- Front bumper of a toy truck. It also carries grille, cab front and windscreen, which can be fixed only from behind.
- Datum: midway between its two mounting posts, at their lower ends; x forward, y left, z up.
- Posts: 5 mm across, at y ±33.4, hanging from the cab floor. The floor's front edge is at x 3.8.
- The three panels end in bosses at x = 6: y ±18 at z 16.4 and 30.4, and y ±10 at z 41.4.
- Roof posts, 8.8 mm across, stand behind at x −8, y ±15, up to z 59.
- The cab front begins at z 7.4 and the grille at 4.9. Moving side panels end at x = −1.
- Two cheeks of the cab, at y ±26 to ±28.8, hang down through the bumper to z −25 and reach forward to x 8.6. The torso turns between them: inside the bumper it reaches x 8, and it swings down through the underside when the truck stands up.
- Two corner lenses, 8.6 mm high, with 2.45 mm pegs along x at y ±37.5, z −8.1.
- Room: 50 mm ahead of the datum.
- Worst knock: the 620 g truck at 0.6 m/s, or 0.11 J.
- 60,000 a year.

Every front panel must be fixed from behind, so the bumper grows a bulkhead: a 1.6 mm wall that rises behind the panels and has six screw holes. Panels and bumper then go onto the truck as one front.

A wall that tall would flex when the windscreen is pushed. Two ribs on its back therefore reach to about 0.1 mm from the roof posts and lean on them.

The bumper itself is a rounded ABS shell with a front skin of about 2.3 mm, against knocks. It starts 1 mm ahead of the side panels, so they can move past. Two tabs, 2 mm thick, lie under the mounting posts and take screws from below. The lenses sit in shallow windows at the corners, with a hole for each peg.

The mould draws forwards. Only the two tab holes run across that, and one slide from below cores both.

The part in build123d (millimetres):

```python
"""Bumper, drawn in the truck's frame: the brief's datum lies at x 239, y 0, z 34.6."""

import functools
import math
from build123d import *

THIN = 1.6  # the bumper's upper and lower walls
DRAFT = 0.6  # degrees
ROOT = 0.5
CLEAR = 2.6
DOOR_FRONT = 238
ROOF_POSTS = [(180.5, 13.5), (231, 15)]
BUMPER_PLAN = [(232, 47), (247.5, 46.6, 6), (256.6, 32.5, 12), (258, 0, 300)]
BUMPER_Z, LENS_Z, LENS_PEG, BUMPER_SCREW, BUMPER_TAB = (17, 41.5), 26.5, 37.5, (239, 33.4), 34.6
BULKHEAD_X, GRILLE_SCREW, APRON_SCREW, SCREEN_SCREW = (243.4, 245), (18, 51), (18, 65), (10, 76)
BULKHEAD_RIB = 14
PLANES = {"x": (Plane.YZ, 1), "y": (Plane.XZ, -1), "z": (Plane.XY, 1)}  # sketches lie in (y, z), (x, z) and (x, y)
SIDES = (1, -1)  # left, right


def polar(at, radius, angle):
    """The point at that radius and angle from another."""
    return (at[0] + radius * math.cos(math.radians(angle)), at[1] + radius * math.sin(math.radians(angle)))


def bearing(a, b):
    """The direction from a to b, in degrees."""
    return math.degrees(math.atan2(b[1] - a[1], b[0] - a[0]))


def outline(corners, inset=0.0):
    """A sketch from its corners, (u, v) or (u, v, radius); inset moves all its edges inward."""
    points = [Vector(c[0], c[1]) for c in corners]
    if sum(a.cross(b).Z for a, b in zip(points, points[1:] + points[:1])) < 0:
        return outline(corners[::-1], inset)
    runs = []
    for k, p in enumerate(points):
        come, go = (p - points[k - 1]).normalized(), (points[(k + 1) % len(points)] - p).normalized()
        turn = math.atan2(come.cross(go).Z, come.dot(go))
        inward = Vector(-(come + go).Y, (come + go).X).normalized()
        p, sense = p + inward * (inset / math.cos(turn / 2)), math.copysign(1, turn)
        radius = corners[k][2] - sense * inset if len(corners[k]) > 2 and corners[k][2] else 0
        reach = radius * abs(math.tan(turn / 2))
        runs.append([p - come * reach, p + inward * (sense * radius * (1 / math.cos(turn / 2) - 1)), p + go * reach] if radius > 0.25 else [p])
    edges = []
    for run, after in zip(runs, runs[1:] + runs[:1]):
        edges += [Edge.make_three_point_arc(*run)] if len(run) > 1 else []
        edges += [Edge.make_line(run[-1], after[0])] if (run[-1] - after[0]).length > 1e-6 else []
    return Face(Wire(edges))


def both(half):
    """The corners of a plan that is symmetric about the truck's middle, from those of its left half."""
    return half + [(c[0], -c[1], *c[2:]) for c in half[::-1] if c[1]]


def across(half):
    """The corners of a section that is symmetric about u = 0."""
    return half + [(-c[0], *c[1:]) for c in half[::-1] if c[0]]


def rect(u0, u1, v0, v1, radius=0):
    return outline([(u0, v0, radius), (u1, v0, radius), (u1, v1, radius), (u0, v1, radius)])


def disc(at, d):
    return Face(Wire.make_circle(d / 2, Plane((*at, 0))))


def hull(*circles):
    """The sketch round circles (centre, diameter), listed anticlockwise."""
    pairs = list(zip(circles, circles[1:] + circles[:1]))
    normals = [bearing(a, b) - math.degrees(math.acos((da - db) / 2 / math.dist(a, b))) for (a, da), (b, db) in pairs]
    edges = []
    for k, ((a, da), (b, db)) in enumerate(pairs):
        sweep = (normals[k] - normals[k - 1]) % 360
        edges.append(Edge.make_three_point_arc(*(polar(a, da / 2, normals[k - 1] + sweep * f) for f in (0, 0.5, 1))))
        edges.append(Edge.make_line(polar(a, da / 2, normals[k]), polar(b, db / 2, normals[k])))
    return Face(Wire(edges))


def prism(axis, sketch, start, end, taper=DRAFT, edge=0.0, bevel=0.0):
    """A sketch extruded along an axis; it narrows toward its end by the draft, and that end is rounded or chamfered."""
    plane, sense = PLANES[axis]
    way = plane.z_dir * (sense * math.copysign(1, end - start))
    face = plane.offset(sense * start) * sketch
    solid = Solid.extrude(face, way * abs(end - start))
    if taper:
        walls = [f for f in solid.faces() if abs(f.normal_at().dot(way)) < 0.5]
        solid = solid.draft(walls, Plane(face.center(), z_dir=way), taper)
    if edge or bevel:
        rim = solid.faces().sort_by(Axis((0, 0, 0), way))[-1].edges()
        solid = solid.fillet(edge, rim) if edge else solid.chamfer(bevel, None, rim)
    return solid


def rod(axis, at, d, start, end, taper=DRAFT, edge=0.0, bevel=0.0):
    """A boss, or the pin that cores a hole."""
    return prism(axis, disc(at, d), start, end, taper, edge, bevel)


def block(axis, xs, ys, zs, radius=0, taper=DRAFT, edge=0.0):
    """A box that is drafted along the axis, from the first to the second of its two sizes there."""
    (start, end), u, v = {"x": (xs, ys, zs), "y": (ys, xs, zs), "z": (zs, xs, ys)}[axis]
    return prism(axis, rect(*sorted(u), *sorted(v), radius), start, end, taper, edge)


def wedge(axis, corners, start, end, pull, base, inset=0.0):
    """A profile extruded across the pull; the flat faces that lie along the pull are drafted away from base."""
    solid = prism(axis, outline(corners, inset), start, end, 0)
    way = Vector(*(("XYZ"[k] == pull[1]) * (1 if pull[0] == "+" else -1) for k in range(3)))
    sides = solid.faces().filter_by(GeomType.PLANE).filter_by(lambda f: abs(f.normal_at().dot(way)) < 1e-6)
    return solid.draft(sides, Plane(Vector(*(abs(c) * base for c in way)), z_dir=way), DRAFT)


def flip(*solids):
    """Features and their mirror images on the truck's other side."""
    return [*solids, *(s.mirror(Plane.XZ) for s in solids)]


def pad(*solids):
    add(list(solids))


def pocket(*solids):
    add(list(solids), mode=Mode.SUBTRACT)


def corners_of(solid, inside, where):
    """The sharp inside or outside edges of a solid whose middles pass that test."""
    sides, found = {}, []
    for face in solid.faces():
        for edge in face.edges():
            sides.setdefault(edge, []).append(face)
    for edge, faces in sides.items():
        if len(faces) == 2 and where(middle := edge @ 0.5):
            a, b = (face.normal_at(middle) for face in faces)
            found += [edge] if a.get_angle(b) > 20 and solid.is_inside(middle + (a - b) * 0.02) == inside else []
    return found


def cove(part, radius, where):
    """Rounds the inside corners of the piece that is being built."""
    fillet(corners_of(part.part.solid(), True, where), radius)


def hole(axis, at, start, end, d=CLEAR):
    return rod(axis, at, d, start, end, 0)


def pair(points):
    """Places in plan, and their mirror images."""
    return [(x, s * y) for x, y in points for s in SIDES]


@functools.cache
def bumper_skin(inset):
    """Widest at the lamps, and rolled over above and below."""
    plan = outline(both(BUMPER_PLAN), inset)
    return prism("z", plan, LENS_Z, BUMPER_Z[1] + 0.7 - inset, 1.5, 4.4 - inset).fuse(prism("z", plan, LENS_Z, BUMPER_Z[0] - 0.7 + inset, 1.5, 4.4 - inset))


def lens_window(inset):
    return block("x", (246 + inset, 262), (33 + inset, 52), (LENS_Z - 4.4 + inset, LENS_Z + 4.4 - inset), 1.5)


def bumper_tab_holes(reach=0.3):
    return [hole("z", at, BUMPER_TAB + 0.5, BUMPER_TAB - 2 - reach) for at in pair([BUMPER_SCREW])]


(bottom, top), rear, (back, face) = BUMPER_Z, DOOR_FRONT + 1, BULKHEAD_X
rib = [(back + 0.3, 46), (ROOF_POSTS[1][0] + 4.4, 52), (ROOF_POSTS[1][0] + 4.1, 78), (back + 0.3, 79)]
with BuildPart() as part:
    pad(bumper_skin(0) & block("x", (rear, 262), (-50, 50), BUMPER_Z))
    pocket(bumper_skin(2.3) & block("x", (rear - 1, 262), (-50, 50), (bottom + THIN, top - THIN)), block("z", (230, 250), (-37.5, 37.5), (10, 22), taper=0), block("z", (230, back), (-37, 37), (36, 45), taper=0))
    pad(bumper_skin(1) & block("x", (262, 250), (-30.6, 30.6), (31.8, top - 0.4)), bumper_skin(1) & block("x", (262, 253), (-13, 13), (bottom + 1, 32.5)),
        prism("x", outline(across([(28, top - 1), (24, 70), (15, 80.5, 3)])), face, back), *flip(bumper_skin(1) & block("x", (262, 235.6), (30.2, 36.6), (BUMPER_TAB - 2.2, BUMPER_TAB + 0.24))),
        *flip(wedge("y", rib, BULKHEAD_RIB - 0.7, BULKHEAD_RIB + 0.7, "-X", back)),
        *flip(wedge("z", [(255, 11.5), (260.4, 12.5), (260.4, 17.5), (255, 19.5)], 23.4, 26, "+X", 255), block("x", (255, 259.4), (12.2, 14.2), (20, 24))))  # tow hooks
    cove(part, ROOT, lambda p: abs(p.X - back) < 0.01 and p.Z > top + 1 or abs(p.Z - top + THIN) < 0.2 and abs(p.Y) < 1)
    pocket(block("x", (262, 251.6), (-29, 29), (33.4, 45), 2), block("x", (262, 254.6), (-10, 10), (25.2, 30), 0.8), block("x", (262, 254.6), (-11, 11), (20, 23.4), 0.8),
           *(rod("x", (s * 28.4, z), 3.2, 259, 255.5) for s in SIDES for z in (22.7, 31)), *flip(lens_window(0) - bumper_skin(1.1)), *bumper_tab_holes(),
           *flip(hole("x", (LENS_PEG, LENS_Z), 246, 258, 2.5)),
           *(hole("x", (s * y, z), 240, 246) for y, z in (GRILLE_SCREW, APRON_SCREW, SCREEN_SCREW) for s in SIDES))
    pad(prism("y", hull(((250.6, 36.3), 3.6), ((255.2, 36.3), 3.3)), -23, 23, 0), *flip(block("x", (251, 257.4), (16.5, 19), (34, 38.6))),  # the bar under the grille
        block("x", (254, 256.6), (-4.5, 4.5), (26.2, 29), 0.8), *(block("x", (254, 257.2), (2.4 * k - 0.55, 2.4 * k + 0.55), (19.4, 21.4)) for k in range(-4, 5)))  # winch and step

result = part.part
```
